- Sits between the side of an air cylinder's rear block and a switch block, and sets how near the switch's probe comes to a moving spear.
- Datum: the seat on the rear block, at the probe's axis. The seat is 47.3 mm from the cylinder's axis.
- The probe is 12.7 mm in diameter. It reaches 67.4 mm from the switch's shoulder, which rests on a block 15.9 mm thick. Its tip must stop 8.8 mm from the cylinder's axis.
- Two 1/4-20 screws pass through, 19.05 mm above and below the probe.
- A bolt head ends 25.9 mm below the probe's axis; stay above it.
- The rear block is 31.75 mm wide, its middle 3.8 mm toward the rod end from the probe.
- The joint to the rear block holds air at up to 30 bar, with a 14 × 1.5 O-ring.
- 1,000 a year, for a dusty workshop.

Thickness is the size that matters: 67.4 + 8.8 - 47.3 - 15.9 gives 13 mm. With that held, the probe's gap needs no shims or setting.

- The probe hole is 13 mm. On the cylinder side it opens to a seat 17 mm wide and 1.15 mm deep, which squeezes the 1.5 mm O-ring by 23%. The outer face stays flat, as a sealing face for the next block.
- The plate is 28.6 mm wide and centred on the rear block, so it doesn't overhang.
- It is cut off straight 25.4 mm below the probe, 0.5 mm above the bolt head. The top is rounded to a 38.1 mm radius.
- Screw holes are 6.8 mm, for 6.35 mm screws.

The screws only clamp it, so S235 flat bar is enough. It is milled, then blackened, a thin finish that leaves the thickness true.

The model, in CadQuery:

```python
"""Switch spacer. z = 0 lies on the cap's seat, the origin on the probe's axis; X points to the rod end and Y up."""

import cadquery as cq

IN = 25.4
CAP_T = 1.25 * IN
SWITCH_SETBACK = 19.7  # from the cap's piston side
SPACER_D, SPACER_W, SPACER_T = 3 * IN, 1.125 * IN, 13
SPACER_OFFSET = SWITCH_SETBACK - CAP_T / 2  # it is centred on the cap
BLOCK_D = 2 * IN
SPACER_BELOW = BLOCK_D / 2  # cut short above the lug's bolt
SCREW_SPACING, SCREW_HOLE = 1.5 * IN, 6.8
PROBE_HOLE = 13
SWITCH_RING_SEAT_D, SWITCH_RING_SEAT_DEPTH = 17, 1.15

spacer = (
    cq.Workplane("XY")
    .center(SPACER_OFFSET, 0)
    .circle(SPACER_D / 2)
    .extrude(SPACER_T)
    .intersect(
        cq.Workplane("XY", origin=(SPACER_OFFSET, -SPACER_BELOW, 0))
        .box(SPACER_W, SPACER_D, SPACER_T, centered=(True, False, False))
    )
    .faces("<Z")
    .workplane(origin=(0, 0, 0))
    .cboreHole(PROBE_HOLE, SWITCH_RING_SEAT_D, SWITCH_RING_SEAT_DEPTH)  # probe hole with its O-ring seat
    .pushPoints([(0, -SCREW_SPACING / 2), (0, SCREW_SPACING / 2)])
    .hole(SCREW_HOLE)
)

result = spacer
```
